- The body of a swimmer's paddle: it joins a bearing sleeve, a drive magnet and two thin paddle strips.
- Datum: the hinge axis, Y along it, Z outward from the hull, X rearward.
- Sleeve: 2.45 mm across, 8.6 mm long, on the datum.
- Magnet: a disc 4 mm across and 1 mm thick, lying flat directly below the sleeve, its axis along Z.
- Strips: 4 mm wide and together 0.45 mm thick. Their feet lie from X −5.25, where the strips turn up, to −1.3, with the top face at Z −0.35.
- A 2.5 mm wide band will be wrapped round block and feet.
- Room: the other paddle's space begins at Z −6, and this one swings 29 degrees forward and 64 back. The opening it passes is 9 mm wide in Y.
- The paddle should be close to weightless in water.
- Torque 0.12 N mm. Twenty a year.

The magnet weighs about 0.08 g in water, and something in the paddle has to carry it. Cedar carries most of it: some 117 mm³ at about 0.4 g/cm³ lifts 0.07 g. Sleeve, strips and band add about 0.02 g, so the paddle still sinks with some 0.03 g, about an eighth of its weight in air. It is milled and varnished against soaking, and the grain runs along the sleeve, so the wood doesn't swell along that glue line.

The block is 8.4 × 6 × 3 mm. It reaches 5.3 mm ahead of the hinge to carry the feet and only 3.1 mm behind. Swung 29 degrees forward, its lowest corner is 5.5 mm below the hinge, half a millimetre short of the other paddle's space.

All the seats open to the top. A 4.1 mm pocket takes the magnet, and the sleeve's groove crosses over it, so the glued sleeve shuts the magnet in. A channel 4.1 mm wide and 0.45 mm deep sinks the strips flush, which gives the band a level surface to grip.

The part in FreeCAD (millimetres):

```python
"""Paddle holder."""

import FreeCAD as App
import Part
from FreeCAD import Vector

GLUE = 0.05  # play across a small glued seat
SLEEVE_D = 2.45
POCKET_D = 4.1
GROOVE_R = (SLEEVE_D + GLUE) / 2
GROOVE_DEPTH = 0.9
HOLDER_TOP = GROOVE_DEPTH - GROOVE_R
PADDLE_MAGNET_T = 1  # thicker ones would push each other harder than the field can turn them
PADDLE_POCKET_FLOOR = -GROOVE_R - PADDLE_MAGNET_T
PADDLE_T = 3
PADDLE_BOTTOM = HOLDER_TOP - PADDLE_T
PADDLE_FRONT = 5.3  # the holder, ahead of the pin and behind it
PADDLE_REAR = 3.1
PADDLE_W = 6
CHANNEL_W = 4.1  # takes the feet of arm and blade
BLADE_T = 0.1
ARM_T = 0.35
FOOT_Z = HOLDER_TOP - BLADE_T
CHANNEL_FLOOR = FOOT_Z - ARM_T
TAIL_SLEEVE_L = 10.2


def magnet_and_sleeve_seats(magnet_x, floor):
    """The pocket for a disc magnet, and across it the groove for the sleeve, which shuts the magnet in.
    A holder's grain runs along the groove, so the wood doesn't swell along the glue line."""
    pocket = Part.makeCylinder(POCKET_D / 2, -floor, Vector(magnet_x, 0, floor))
    groove = Part.makeCylinder(GROOVE_R, TAIL_SLEEVE_L, Vector(0, -TAIL_SLEEVE_L / 2, 0), Vector(0, 1, 0))
    return pocket.fuse(groove)


seats = magnet_and_sleeve_seats(0, PADDLE_POCKET_FLOOR)
holder = Part.makeBox(PADDLE_FRONT + PADDLE_REAR, PADDLE_W, PADDLE_T,
                      Vector(-PADDLE_FRONT, -PADDLE_W / 2, PADDLE_BOTTOM))
holder = holder.cut(seats)
channel = Part.makeBox(PADDLE_FRONT, CHANNEL_W, ARM_T + BLADE_T,
                       Vector(-PADDLE_FRONT, -CHANNEL_W / 2, CHANNEL_FLOOR))
holder = holder.cut(channel).removeSplitter()

result = holder
Part.show(result)
```
